We need the lower support for an upright guide tube on a sweeper's frame. The tube is 38 mm in diameter and a brush carrier slides up and down in it. The deck already holds it higher up; your piece stops its lower part from swinging.

Measure from the tube's axis. A frame member 40 wide lies ahead of it, with its rear face at 30 and its front face at 70. The member's flat underside is the place to fix to, and the tube reaches 50 below that level. A hanging spring 32 in diameter stands 70 inboard and 50 behind the axis, and must stay clear. The tube pushes with up to 1 kN in any horizontal direction. Everything here gets road spray. Two per machine make 300 a year.

All the force lies in one horizontal plane, so a flat plate in that plane does the job without a bend. It is 6 mm S235, laser-cut, and welds to the member and the tube. Against the road spray it is painted black with the frame, after welding.

The plate is 64 wide and reaches 60 ahead of the axis. That laps the member's underside by 30 and leaves 10 of it bare in front, where a fillet can run. The hole is 38.3, so the tube slides through before welding and can be lined up with the deck.

About 12.9 mm of metal remains on each side of the hole. Two such strips, 6 thick, carry 1 kN fore or aft at about 6.5 MPa. A sideways push bends the plate where it leaves the member, 30 from the axis: 30 N m on a section of 64 x 6 makes about 7.3 MPa. Strength is no concern either way. The rear end stops 32 behind the axis and has 24 mm corners. Measured sideways, its inboard edge stays 22 from the spring; the nearest gap, at the rounded corner, is about 35.

The part in CadQuery (millimetres):

```python
"""Guide plate."""

import cadquery as cq

RAIL_Y0 = 100
PLATE_T = 6
GUIDE_Y = 170
SLEEVE_D = 38

y_low, y_high = RAIL_Y0 + 10 - GUIDE_Y, 32

plate = (
    cq.Workplane("XY")
    .center(0, (y_low + y_high) / 2)
    .rect(2 * 32, y_high - y_low)
    .extrude(-PLATE_T)
    .edges("|Z and <Y")
    .fillet(3)
    .edges("|Z and >Y")
    .fillet(24)
    .faces(">Z")
    .workplane(origin=(0, 0, 0))
    .hole(SLEEVE_D + 0.3)
)

result = plate
```
